- Job: carries and drives two magnetic wheels of a pipe welding carriage. Positions are from the axle's middle.
- Worm wheel: bore 17, hub 23.6 long, centred, keyway 5 wide. The gear case's walls, at 12 on each side, keep it in place endways.
- Shaft seals: lips for 17, between 20 and 24 on each side.
- Wheel hubs: bore 15, keyway 5 wide, from 25.1 to 70.5 on each side. They go on from the ends and must not wander.
- Bearings: 6001-2RS, bore 12, 8 wide, inner faces at 74 on each side; inner ring 17.1 outside.
- Torque: 8.5 N m rated, 17 N m peak, possibly all through one wheel. At the peak the worm pushes 760 N across the axle's middle, and the treads push 500 N the same way.
- Bending: 800 N at a wheel's middle (49.5) when the carriage is jacked off the pipe.
- The wheels' steel poles, bore 24, sit round the hubs; the axle must not lead flux from pole to pole.
- Damp, dusty sites. 600 a year.

Flux and damp both point to austenitic stainless; 303 also turns well. The diameters fall from the middle outward, 17, 15 and 12, so every part slides on from its own end, and hubs and bearings meet a shoulder. The 17 section runs to 25.1, which gives the seals their track and stops the hubs. A circlip groove, 14.3 across and 1.1 wide, starts at 70.5 and holds each hub from outside.

Three identical key seats, 5 wide, 20 long and 3 deep, are milled after turning. At 17 N m through one wheel, a key presses 17 / 0.0075 = 2,270 N on 15 × 2.56 mm of seat side, or 59 MPa; the shaft's curve takes the rest of the 3 depth.

Jacking bends the axle by at most 800 N × 28.5 mm = 23 N m. The keyed 15 section has a modulus of about 260 mm³, so it sees some 90 MPa. At peak drive the bearings hold 630 N each, and the keyed 17 middle bends by 630 × 78 − 250 × 49.5 = 37 N m, or about 93 MPa. The journals are 12.01 for a light press and end 0.4 short of the bearings' outer faces.

CAD program (CadQuery, mm):

```python
"""Axle."""

import cadquery as cq

SIDES = (-1, 1)
LEAD_IN = 0.4
TIGHT = 0.01
WHEEL_X = 49.5
HUB_IN = 24.4
HUB_OUT = 21
CLIP_GROOVE = (14.3, 1.1)
AXLE_MID_D = 17
AXLE_D = 15
JOURNAL_D = 12
KEY_W = 5
KEY_L = 20
KEY_DEPTH = 3
AXLE_BEARING = (JOURNAL_D, 17.1, 28, 8)  # 6001-2RS: bore, inner ring, outside, width
INNER_X = 74


def turned(outline):
    """A round piece from its half section (r, z), revolved about z."""
    return cq.Workplane("XZ").polyline(outline).close().revolve(360, (0, 0, 0), (0, 1, 0))


def stepped(steps, edge=LEAD_IN):
    """Outline of a shaft from (diameter, z from, z to) steps, with its outside corners chamfered."""
    points = []
    for k, (d, z0, z1) in enumerate(steps):
        before, after = (steps[j][0] if 0 <= j < len(steps) else 0 for j in (k - 1, k + 1))
        points += [(d / 2 - edge, z0), (d / 2, z0 + edge)] if d > before + 2 * edge else [(d / 2, z0)]
        points += [(d / 2, z1 - edge), (d / 2 - edge, z1)] if d > after + 2 * edge else [(d / 2, z1)]
    return points + [(0, steps[-1][2]), (0, steps[0][1])]


AXLE_STEP, CLIP_X, AXLE_END = WHEEL_X - HUB_IN, WHEEL_X + HUB_OUT, INNER_X + AXLE_BEARING[3] - 0.4
AXLE = stepped([(JOURNAL_D + TIGHT, -AXLE_END, -INNER_X), (AXLE_D - 0.02, -INNER_X, -AXLE_STEP), (AXLE_MID_D - 0.02, -AXLE_STEP, AXLE_STEP),
                (AXLE_D - 0.02, AXLE_STEP, INNER_X), (JOURNAL_D + TIGHT, INNER_X, AXLE_END)])
CLIP_SEATS = [s * (CLIP_X + CLIP_GROOVE[1] / 2) for s in SIDES]
KEY_SEATS = [(-WHEEL_X, AXLE_D), (0, AXLE_MID_D), (WHEEL_X, AXLE_D)]

axle = turned(AXLE)
for z, d in KEY_SEATS:
    axle = axle.cut(
        cq.Workplane("YZ", origin=(d / 2 - KEY_DEPTH, 0, z)).slot2D(KEY_L, KEY_W, 90).extrude(KEY_W)
    )
for z in CLIP_SEATS:  # the circlips' grooves
    axle = axle.cut(
        cq.Workplane("XY", origin=(0, 0, z))
        .circle(AXLE_D)
        .circle(CLIP_GROOVE[0] / 2)
        .extrude(CLIP_GROOVE[1] / 2, both=True)
    )

result = axle
```
